- Middle piece of a steering coupling: turns a knife shaft with 0.36 N m while the shaft slides through it, 3 mm at 2,000 strokes a minute.
- Datum: underside and coupling axis.
- Above and around: an aluminium coupling, 25 mm across, with a slot along X, 18 wide and 7 high. From 5 to 7 up, the slot is 20 wide.
- Shaft: 13.96 mm round, with flats at x = +4.185 and x = −5.985. It must not go in turned half round.
- Axes may be 0.3 mm apart.
- It carries a 3 x 6 mm magnet at x = +9, as near the underside as is safe, for a sensor below.
- Runs dry, up to 65 °C from a cold start.
- Total play under 1 degree each way, 300 a year.

Dry sliding on hardened steel and aluminium suits acetal. Outline, flanks and window are milled in one set-up, so they stay square to each other.

Heat sets the fit. Over 45 degrees of warming an 18 mm width of acetal grows about 0.07 mm more than the aluminium, so the block is 17.9 wide and still floats when hot. Cold, that 0.1 mm over 17.4 mm of length is 0.33 degrees each way. The window's flats, with 0.03 mm of play, add 0.19.

Ribs 19.6 mm wide hang in the slot's wider part. The window is D-shaped: 15 mm long, which gives the shaft room to float along Y, but round on the side of the 6 mm flat. Turned half round, the corners of the shaft's wide flat meet that round side and it won't enter. The lower edge is chamfered to lead the shaft in.

The magnet presses into a 2.9 mm hole over a 0.8 mm floor.

The part in CadQuery (millimetres):

```python
"""Slider. Runs dry on the shaft's flats, along the stroke and along Y, and carries the reference magnet. Origin: the underside"""

import math

import cadquery as cq

UP = (True, True, False)
LEAD_IN = 0.3
TANG_MOUTH = 0.5
TANG_FLATS = ((1, 4.2), (-1, 6))  # side and distance from the axis: unequal, so that the shaft enters the slider one way only
COUPLING_D = 25
SLOT_W = 18
SLOT_H = 7
TEE_H = 2
TANG_ROOM_D = 15
RIBS_W, RIB_PLAY, SLIDER_CORNER = 19.6, 0.05, 1.6
SLIDER_PLAY = 0.1  # the slider grows more than its slot when the motor warms them
SLIDER_W, SLIDER_H = SLOT_W - SLIDER_PLAY, SLOT_H - RIB_PLAY
MAGNET_D = 3
MAGNET_R = 9
MAGNET_FLOOR = 0.8
MAGNET_PRESS = 0.1

(_, near), (_, far) = TANG_FLATS
slider = (
    cq.Workplane("XY")
    .box(COUPLING_D, SLIDER_W, SLIDER_H, centered=UP)
    .union(
        cq.Workplane("XY", origin=(0, 0, SLOT_H - TEE_H))
        .box(COUPLING_D, RIBS_W, TEE_H - RIB_PLAY, centered=UP)
    )
    .intersect(cq.Workplane("XY").circle(COUPLING_D / 2).extrude(SLIDER_H))
)

# A D-shaped window: the corners of the wide flat don't pass its round side
room_r = TANG_ROOM_D / 2
arc = math.asin(far / room_r)
mid_x, mid_y = -room_r * math.sin(arc / 2), room_r * math.cos(arc / 2)
flat_y = room_r * math.cos(arc)
window = (
    cq.Workplane("XY")
    .moveTo(near, -room_r)
    .lineTo(near, room_r)
    .lineTo(0, room_r)
    .threePointArc((mid_x, mid_y), (-far, flat_y))
    .lineTo(-far, -flat_y)
    .threePointArc((mid_x, -mid_y), (0, -room_r))
    .close()
    .extrude(SLIDER_H)
    .edges("|Z and (<X or >X)")
    .fillet(SLIDER_CORNER)
)
slider = slider.cut(window)
slider = slider.newObject(slider.faces("<Z").val().innerWires()).edges().chamfer(TANG_MOUTH)

magnet_hole_d = MAGNET_D - MAGNET_PRESS
slider = (
    slider.faces(">Z")
    .workplane(origin=(0, 0, 0))
    .pushPoints([(MAGNET_R, 0)])
    .cskHole(magnet_hole_d, magnet_hole_d + 2 * LEAD_IN, 90, SLIDER_H - MAGNET_FLOOR)
)

result = slider
```
